Two painted stainless frames of a bakery machine must each be bonded to protective earth. The connection point is on the flat side of a 40 mm square tube leg. It has to take an M6 bolt with a 10 mm hexagon, a toothed washer and a ring lug, both 11 mm across, and a spanner must reach the nut without scraping the leg. The only load is a tug on a 4 mm cable. Bare metal contact has to last through daily wiping. 24 a year.

Paint is the enemy of an earth connection, so the contact face stands clear of the leg and stays bare. Stainless 304 allows that without rust, and it welds to the leg, which gives a lasting metal path that no one can unscrew.

The tab is a laser-cut rectangle, 24 x 30 mm and 3 mm thick, welded on by one short edge. A 6.6 mm hole on its centre line takes the M6 bolt.

The hole is 18 mm from the leg, which leaves about 12 mm between leg and hexagon for the spanner. To each side there are 12 mm, so the 11 mm washer and lug lie fully on the plate. The free corners are rounded to 2 mm for cleaning cloths and hands.

The face has to be masked when the frame is painted.

The part in build123d (millimetres):

```python
"""Earth tab."""

from collections import namedtuple
from build123d import *

Z = Vector(0, 0, 1)
G18, G14, G12 = 9.73, 13.16, 20.96  # ISO 228 pipe threads G1/8, G1/4, G1/2
PITCH = {3: 0.5, 4: 0.7, 5: 0.8, 6: 1, 8: 1.25, 10: 1.5, 12: 1.75, 14: 1.5, 16: 1.5, G18: 0.907, G14: 1.337, G12: 1.814}
CLEARANCE = {3: 3.4, 4: 4.5, 5: 5.5, 6: 6.6, 8: 9, 10: 11, 14: 15}
LEAD_IN = 0.5
Bore = namedtuple("Bore", "kind d depth at way")
Slab = namedtuple("Slab", "t corners holes slots", defaults=((), ()))  # corners: x, y, radius; slots: start, end, width


def bores(kind, d, depth, way, points):
    return [Bore(kind, d, depth, Vector(p), way) for p in points]


def from_top(kind, d, t, points, depth=None):
    """Holes into the upper face of a slab of thickness t."""
    return bores(kind, d, depth or t, -Z, [(x, y, t) for x, y in points])


def oblong(x0, x1, y0, y1, r):
    return [(x0, y0, r), (x1, y0, r), (x1, y1, r), (x0, y1, r)]


EARTH_TAB = Slab(3, oblong(-12, 12, -18, 12, 2), from_top("drill", CLEARANCE[6], 3, [(0, 0)]))


def outline(corners, plane=Plane.XY):
    """A polygon whose corners are (x, y) or (x, y, radius)."""
    with BuildSketch(plane, mode=Mode.PRIVATE) as sketch:
        Polygon(*[c[:2] for c in corners], align=None)
        for x, y, r in (c for c in corners if len(c) == 3):
            fillet(sketch.vertices().sort_by_distance((x, y, 0))[0], r)
    return sketch.sketch


def block(x0, x1, y0, y1, z0, z1, r=0, mode=Mode.ADD):
    corners = [c if r else c[:2] for c in oblong(x0, x1, y0, y1, r)]
    extrude(outline(corners, Plane.XY.offset(z0)), z1 - z0, dir=Z, mode=mode)


def core(hole):
    """Diameter and depth of the drill that goes before a tap."""
    return round(hole.d - PITCH[hole.d] + 0.01, 1), hole.depth + (3 * PITCH[hole.d] if hole.kind == "blind tap" else 0)


def drill(holes):
    upright = dict(align=(Align.CENTER, Align.CENTER, Align.MIN), mode=Mode.SUBTRACT)
    for size in dict.fromkeys(hole[:3] for hole in holes):
        alike = [hole for hole in holes if hole[:3] == size]
        kind, d, depth = size
        with Locations(*[Plane(hole.at, z_dir=hole.way) for hole in alike]):
            Cylinder(d / 2, depth, **upright)
            if "fit" in kind:
                Cone(d / 2 + LEAD_IN, d / 2, LEAD_IN, **upright)
            if kind == "blind tap":
                d, depth = core(alike[0])
                Cylinder(d / 2, depth, **upright)
            if "blind" in kind:
                with Locations((0, 0, depth)):
                    Cone(d / 2, 0, 0.3 * d, **upright)


slab = EARTH_TAB
pockets = ()

with BuildPart() as part:
    extrude(outline(slab.corners), slab.t, dir=Z)
    for start, end, width in slab.slots:
        with BuildSketch():
            SlotCenterPoint((Vector(start) + end) / 2, end, width)
        extrude(amount=slab.t, mode=Mode.SUBTRACT)
    for p in pockets:
        block(p.x0, p.x1, p.y0, p.y1, p.z, p.z + p.depth, p.r, Mode.SUBTRACT)
    drill(slab.holes)

result = part.part
```
